An emergency stop button stands on a machine's stainless steel deck and has to come off upward, with its wiring, when it fails. The deck has a 40 mm square window for it and, 30 mm to the left and right of the window's centre, an M4 thread; the deck's front edge is 37 mm ahead of that centre. The button has a 22 mm threaded neck, a 30 mm collar above and a 28 mm hexagonal ring nut below, and it gets struck hard with the palm. With two on each machine, 240 are used a year.

The button needs a small carrier that is larger than the window, while its nut and contacts pass through. The nut measures 32 mm over its corners, so it clears the 40 mm window, and button, nut and carrier lift out as one.

The carrier is a flat plate of 80 x 56 x 2 mm. It laps the window by 8 mm at front and rear, and by 20 mm at the ends, where two 4.5 mm holes take the M4 screws. Its front edge stays 9 mm inside the deck's. A central 22.3 mm hole fits the neck.

Two millimetres is stiff enough because the button's collar ends only 5 mm inside the window's edges, so a blow goes almost straight into the deck. Stainless steel 304, laser-cut and brushed to key its coat, doesn't rust where hands wear the coat through. Left bare, the plate would miss a need: the ground behind an emergency stop's red head must be yellow (ISO 13850), so that a hand finds it at once. Yellow powder coat therefore covers the whole 80 x 56 mm top face, with the 22.3 mm hole masked so that the neck still fits. The button is specified with a pale grey head, so its designer is asked for a red one.

CAD program (build123d, mm):

```python
"""Stop plate."""

from functools import cache
from build123d import *

CLEAR = {4: 4.5, 5: 5.5, 6: 6.6, 8: 9, 10: 11, 12: 13.5, 16: 17.5}
UP = Rot(0, 0, 0)
BOTH = (-1, 1)  # front and rear, or left and right
SHEET = 2
STOP_PLATE = (80, 56)
STOP_PLATE_SCREWS = 30
BUTTON_HOLE = 22.3


def drill(d, places, depth):
    with Locations(*places):
        Hole(d / 2, depth)


def slab(length, width, t, r=5):
    """A plate that stands on z = 0."""
    with BuildSketch() as outline:
        RectangleRounded(length, width, r)
    extrude(outline.sketch, t)


STOP_PLATE_HOLES = [Pos(s * STOP_PLATE_SCREWS, 0, 0) for s in BOTH]


@cache
def make_stop_plate():
    """Takes a stop button and its ring nut, and lifts off the deck with them. Its top face is powder-coated yellow, with the button's hole masked"""
    with BuildPart() as part:
        slab(*STOP_PLATE, SHEET)
        drill(BUTTON_HOLE, [UP], SHEET)
        drill(CLEAR[4], STOP_PLATE_HOLES, SHEET)
    return part.part


result = make_stop_plate()
```
